When a crank overruns its upright end, a lug on it strikes a polyurethane buffer, and this part carries that buffer. Take the crank's axis as datum. The buffer is 50 mm across with an M10 stud 12 mm long. Its base is centred 277 mm outward and 153 mm up, and it points back toward the crank at 49° above horizontal. With the drive stalled at its peak torque it passes on 24 kN along its axis. The support is a 100 × 100 × 5 mm square tube parallel to the crank's axis, its top 50 mm below the axis and its sides 200 and 300 mm outward. The crank's side sweeps past 30 mm from the buffer's axis. Make 120 a year, for a dusty hall.

The blow pushes outward and down, 203 mm above a tube with 5 mm walls, so the tube needs more care than the post. The post is a single 25 mm plate of S235 standing in the plane of the blow. It covers 90 mm of the tube's top and hooks 85 mm down its outer side, so the weld spreads the load over two walls.

At the tube's top the plate is 120 mm wide. The blow acts there on a lever of 138 mm, and 24,000 × 138 / (25 × 120² / 6) gives about 55 MPa.

The upper edge is cut square to the buffer's axis, 60 mm long, and is tapped M10, 16 mm deep. Half the plate's thickness is 12.5 mm, which leaves 17.5 mm to the crank. The outline is laser cut, so the slanted seat needs no milling.

The part in build123d (millimetres):

```python
"""Buffer post. It stands on the sill and reaches down its outer side, so that it bears on both of its walls."""

import math
from build123d import *

TILT_STOPS = (-0.5, 98)  # the buffers stand beyond flat and upright, so that the switches can be set to either side
PITCHES = {4: 0.7, 5: 0.8, 6: 1, 8: 1.25, 10: 1.5, 12: 1.75, 16: 2, 18: 1, 19: 1, 20: 1.5, 22: 1.5, 24: 1.5, 30: 1.5}
BUFFER, BUFFER_STUD, BUFFER_TAP = (50, 40), (10, 12), 16  # diameter and length; one size ends travel, approach and tilt
SILL = (100, 100, 5)
SILL_X = 710
TABLE_UNDER = 370
SILL_TOP = TABLE_UNDER + SILL[1]
HINGE_X = 1070
HINGE_Z = 470
LINK_SHAFT_AT = (85, 217)  # from the hinge, as is CRANK_AT; ROD_AT counts from this shaft
ROD_AT = (474, -37)
ROD_LENGTH = 540
CRANK_AT = (610, 50)
CRANK_R = 468
CRANK_LUG = (50, 50, 40)
CRANK_LUG_R = 310
BUFFER_SEAT, BUFFER_POST_T = 60, 25
BASE = (Align.CENTER, Align.CENTER, Align.MIN)


def polar(r, degrees, about=(0, 0)):
    return about[0] + r * math.cos(math.radians(degrees)), about[1] + r * math.sin(math.radians(degrees))


def heading(a, b):
    return math.degrees(math.atan2(b[1] - a[1], b[0] - a[0]))


def outline(corners):
    """A polygon; a corner with a third number is rounded to that radius."""
    with BuildSketch() as sketch:
        Polygon(*[c[:2] for c in corners], align=None)
        for x, y, radius in (c for c in corners if len(c) == 3):
            fillet(sketch.vertices().sort_by_distance((x, y, 0))[0], radius)
    return sketch.sketch


def plate(shape, thickness, holes=()):
    """A flat piece on z = 0, with round holes (x, y, diameter)."""
    with BuildPart() as part:
        with BuildSketch():
            add(shape)
            for x, y, d in holes:
                with Locations((x, y)):
                    Circle(d / 2, mode=Mode.SUBTRACT)
        extrude(amount=thickness)
    return part.part


def drilled(shape, holes, blind=False):
    """Holes are (point on a face, direction inward, diameter, depth); a blind one is tapped, and its core hole goes deeper."""
    with BuildPart() as part:
        add(shape)
        for at, way, d, depth in holes:
            with Locations(Plane(at, z_dir=way)):
                Cylinder(d / 2, depth, align=BASE, mode=Mode.SUBTRACT)
                if blind:
                    Cylinder((d - PITCHES[d]) / 2, core_depth(d, depth), align=BASE, mode=Mode.SUBTRACT)
    return part.part


def core_depth(d, depth):
    return depth + max(4, 4 * PITCHES[d])


def rod_ends(tilt):
    """The tilt rod's pins on arm and crank, as (x, z) from the left hinge, and the crank's angle."""
    on_arm = (LINK_SHAFT_AT[0] + ROD_AT[0], LINK_SHAFT_AT[1] + ROD_AT[1])
    top = polar(math.hypot(*on_arm), heading((0, 0), on_arm) + tilt)
    far = math.dist(CRANK_AT, top)
    crank = heading(CRANK_AT, top) - math.degrees(math.acos((far ** 2 + CRANK_R ** 2 - ROD_LENGTH ** 2) / (2 * far * CRANK_R)))
    return top, polar(CRANK_R, crank, CRANK_AT), crank


CRANK_ENDS = [rod_ends(tilt)[2] for tilt in TILT_STOPS]


def on_crank(turn, along, ahead):
    """As (x, z) from the crank shaft."""
    return polar(ahead, turn + 90, polar(along, turn))


UPRIGHT_BUFFER = on_crank(CRANK_ENDS[1], CRANK_LUG_R, CRANK_LUG[1] / 2 + BUFFER[1])
BUFFER_POST_TAP = [((*UPRIGHT_BUFFER, BUFFER_POST_T / 2), (*polar(1, CRANK_ENDS[1] + 90), 0), BUFFER_STUD[0], BUFFER_TAP)]

outer, top = HINGE_X - CRANK_AT[0] - SILL_X - SILL[0] / 2, SILL_TOP - HINGE_Z - CRANK_AT[1]
near, far = (polar(side * BUFFER_SEAT / 2, CRANK_ENDS[1], UPRIGHT_BUFFER) for side in (-1, 1))
shape = outline([(outer + SILL[0] - 10, top), near, far, (outer - 30, far[1] - 40, 30), (outer - 30, top - 85, 20), (outer, top - 85), (outer, top)])

result = drilled(plate(shape, BUFFER_POST_T), BUFFER_POST_TAP, blind=True)
```
